- Ties the two skins of a hollow sliding door together behind its handle.
- Datum: level with the handle's centre, on the rear skin's inner face; y up, z toward the front skin.
- Front skin: inner face at z = 16.2, of 1 mm sheet.
- Handle: two M5 x 10 screws at y = ±48, put in from behind through 20 mm holes in the rear skin. Their heads are 9.5 mm wide.
- On some doors, two end stops 80 mm long sit on the back of the rear skin at y = ±160. Each takes an estimated 750 N along the door, 14 mm behind the skin.
- Room: 44 mm to the rear skin's fold at the door's nearer side; a roller begins at y = -217.
- Two per cupboard, 800 a year.

Two thin skins 16.2 mm apart would dent under the handle's screws and twist under the stops. A hat section bridges the gap: its crown bears on the front skin and its feet on the rear one. I fold it from 1.2 mm 430 stainless.

The feet are 15 mm wide and spot welded to the rear skin. The handle's screws clamp the crown to the front skin, through 5.5 mm holes. With crown and skin 2.2 mm thick together, a 10 mm screw still reaches 7.8 mm into the handle.

The hat is 36 mm wide inside, so the screw heads and the plugs behind them have room. Over its feet it measures 66 mm, or 33 mm each side, within the 44 mm available.

Its length of 400 mm backs both stops to their outer ends, at y = ±200, and stays 17 mm above the roller.

CAD program (CadQuery, mm):

```python
"""Door stiffener. Ties the rear skin to the front skin, behind the handle and under the stops."""

import cadquery as cq

THIN = 0.8
T = 1
TOP_T = 1.2
DOOR_T = 18
HANDLE_CENTRES = 96
HAT_W, HAT_FOOT, HAT_L = 36, 15, 400  # the stiffener inside each door
SCREW_HOLE = 5.5


def hat(width, height, foot):
    """Inside of a hat section whose feet stand on the origin."""
    x = width / 2
    return [(-x - foot, 0), (-x, 0), (-x, height), (x, height), (x, 0), (x + foot, 0)]


x = HAT_W / 2
height = DOOR_T - T - THIN - TOP_T
top = [
    (x + HAT_FOOT, TOP_T),
    (x + TOP_T, TOP_T),
    (x + TOP_T, height + TOP_T),
    (-x - TOP_T, height + TOP_T),
    (-x - TOP_T, TOP_T),
    (-x - HAT_FOOT, TOP_T),
]

stiffener = (
    cq.Workplane("XZ")
    .workplane(offset=-HAT_L / 2)
    .polyline(hat(HAT_W, height, HAT_FOOT) + top)
    .close()
    .extrude(HAT_L)
)

# bends: the outside radius is the inside radius plus the sheet
for side in (-1, 1):
    for bend_x, bend_z, radius in [
        (x, 0, 2 * TOP_T),
        (x + TOP_T, TOP_T, TOP_T),
        (x + TOP_T, height + TOP_T, 2 * TOP_T),
        (x, height, TOP_T),
    ]:
        corner = cq.selectors.NearestToPointSelector((side * bend_x, 0, bend_z))
        stiffener = stiffener.edges("|Y").edges(corner).fillet(radius)

result = (
    stiffener.faces(">Z")
    .workplane(origin=(0, 0, 0))
    .pushPoints([(0, -HANDLE_CENTRES / 2), (0, HANDLE_CENTRES / 2)])
    .hole(SCREW_HOLE)
)
```
